- A thumb moves this piece up to free a pipette's volume setting, and down to lock it.
- Datum: pipette axis, heights z, front is −y.
- Setting sleeve: ring of 50 V teeth, tip radius 7.25, root 6.25, full from z 84.3 to 86.5, pointed up to z 87.0. Unlocked, the sleeve may also lift 1.8 and must still turn freely.
- Front wall (the cover): outer face y −15, inner face y −13.5 at the middle, with a slot 5.2 wide from z 85.5 to 92.5. The wall is bowed: at x ±7.25 its outer face lies at about y −13.4.
- Sprung blade hanging at y −10.5: 1 thick (x −1 to 0), 2.2 deep, with a 0.6 bump toward −x centred at z 87.9. It must hold the piece at both ends of travel.
- A cap above comes down to z 96.5 at the front.
- Thumb force 1 to 4 N.
- 121 °C steam, ethanol. 40,000 per year.

The travel comes from the lifted sleeve. Its tooth points then reach z 88.8, so a pawl that locks at z 85.5 must rise at least 3.3 mm. I take 3.4 mm. Shoes 3.6 mm high in the 7.0 mm slot give exactly that, and the slot's ends are the stops.

The pawl is 5 mm wide and 1.4 mm thick. It meets five or six teeth at once, with 0.2 mm radial clearance. The blade passes through a window in it, so the bump has to bend aside as the pawl goes by, and it holds the pawl on either side.

The pad outside and the blade in the pawl's window keep the slider in its slot. An apron behind the wall helps only while the slider is down. At the top it lies wholly within the slot's height and, 5 mm wide, would pass out through the 5.2 mm slot. So the slider goes in from the front, raised, and the blade must follow to hold it. When the slider is up, the apron also covers most of the gap left below the shoes. The pad is 14.5 × 8.5 mm and ends just under the cap when raised.

PP-GF30 is stiff enough for the teeth and bears steam. It is injection moulded, parted at the pawl so that the teeth lie along the pull.

The model, in FreeCAD:

```python
"""Lock slider."""

import math
import FreeCAD as App
import Part
from FreeCAD import Vector

RUN = 0.16
LOCK_TEETH = 50
LOCK_TIP = 7.25
LOCK_ROOT = 6.25
PAD_W = 14.5
PAD_H = 8.5
PAD_Z = 88.7
PAWL_W, PAWL_T, PAWL_Z, SHOE_H, BLADE_Y, BLADE_W, BLADE_T = 5, 1.4, 85.5, 3.6, -10.5, 2.2, 1


def polar(r, angle):
    return r * math.cos(math.radians(angle)), r * math.sin(math.radians(angle))


def serrated(count, tip, root, z=0):
    """A ring of V teeth, with a tooth toward the front."""
    points = [Vector(*polar(root if k % 2 else tip, 270 + 180 * k / count), z) for k in range(2 * count)]
    return Part.Face(Part.makePolygon(points + points[:1]))


def box(w, d, h, x, y, z):
    """A box centred on x and y that stands on z."""
    return Part.makeBox(w, d, h, Vector(x - w / 2, y - d / 2, z))


bow, back = 19, -15.15

# the pad, crowned, and bowed to the cover
z0, z1 = PAD_Z - PAD_H / 2, PAD_Z + PAD_H / 2
inner = Part.makePolygon([
    Vector(0, back - 0.9, z0),
    Vector(0, back - 0.05, z0),
    Vector(0, back, PAWL_Z),
    Vector(0, back - 0.07, z1),
    Vector(0, back - 0.9, z1),
])
crown = Part.Arc(Vector(0, back - 0.9, z1), Vector(0, back - 1.25, PAD_Z), Vector(0, back - 0.9, z0)).toShape()
profile = Part.Face(Part.Wire(inner.Edges + [crown]))
centre, up = Vector(0, back + bow, 0), Vector(0, 0, 1)
pad = profile.rotated(centre, up, -30).revolve(centre, up, 60)  # a sector wider than the pad
outline = box(PAD_W, 10, PAD_H, 0, -15, z0)
outline = outline.makeFillet(2.2, [e for e in outline.Edges if e.BoundBox.YLength > 1])
pad = pad.common(outline)

# pawl
pawl = box(PAWL_W, 10, PAWL_T, 0, -10.5, PAWL_Z)
pawl = pawl.cut(serrated(LOCK_TEETH, LOCK_TIP + 0.2, LOCK_ROOT + 0.2, PAWL_Z).extrude(Vector(0, 0, PAWL_T)))
pawl = pawl.cut(box(2 * BLADE_T + 0.1, BLADE_W + RUN, PAWL_T, 0, BLADE_Y, PAWL_Z))

# shoes in the cover's slot
shoes = [box(0.9, 2, SHOE_H, side * (PAWL_W - 0.9) / 2, back + 0.8, PAWL_Z) for side in (-1, 1)]

# apron that runs behind the cover and shuts the slot
apron = box(PAWL_W, 0.9, 3, 0, -12.9, PAWL_Z - 3)

result = pad.multiFuse([pawl, *shoes, apron]).removeSplitter()
Part.show(result)
```
